The drive housing of a camera column hangs on an upright M10 rod, and nuts on that rod pull the housing up to tighten its drive belt. The rod passes through an 11 mm hole in a flat aluminium shelf. Design the distance piece between shelf and nuts.

Taking the shelf's top as zero, the washer under the nuts, 20 mm across, must sit at 35 mm. The housing weighs about 33 kg and the belt adds some 600 N, so count on 1 kN straight down. The piece is in plain view and gets rained on now and then. It has to slip over the rod's thread without catching. Only ten are needed each year.

This is a plain tube in compression. I turn it from 19.05 mm S235 bar and face both ends, so that the 35 mm length is true and the nut sits square to the rod.

The bore is 10.5 mm, which slides over an M10 thread with a little play and keeps the sleeve nearly central. The outside almost matches the 20 mm washer, so the nut's load goes straight down through the wall. The ring's area is 198 mm², and 1 kN makes 5 MPa in it. The diameter therefore serves to spread the load on the softer shelf, not to carry it.

Both ends have small chamfers. Powder coating keeps off rust.

The part in build123d (millimetres):

```python
"""Rod sleeve."""

from build123d import *

SLEEVE_D = 19.05
SLEEVE_H = 35
turned = []


def revolved(points):
    """Revolves a half section of (radius, z) points about z."""
    with BuildSketch(Plane.XZ) as half:
        Polygon(*points, align=None)
    revolve(half.sketch, Axis.Z)
    turned.append(points)


def stepped(outside, inside=(), edge=0.5):
    """A turned body from steps of (diameter, from z, to z), with a lead-in chamfer on each outer corner."""
    inside = inside or [(0, outside[0][1], outside[-1][2])]
    ring = [(d / 2, z) for d, *ends in outside for z in ends] + [(d / 2, z) for d, *ends in inside[::-1] for z in ends[::-1]]
    ring, points = [Vector(p) for p in ring], []
    for a, b, c in zip(ring[-1:] + ring, ring, ring[1:] + ring[:1]):
        size = min(edge, (b - a).length / 2.5, (c - b).length / 2.5)
        corner = b.X > 0 and (b - a).cross(c - b).Z > 0 and size >= 0.2
        points += [b + (a - b).normalized() * size, b + (c - b).normalized() * size] if corner else [b]
    revolved([(p.X, p.Y) for p in points])


with BuildPart() as sleeve:
    stepped([(SLEEVE_D, 0, SLEEVE_H)], [(10.5, 0, SLEEVE_H)])

result = sleeve.part
```
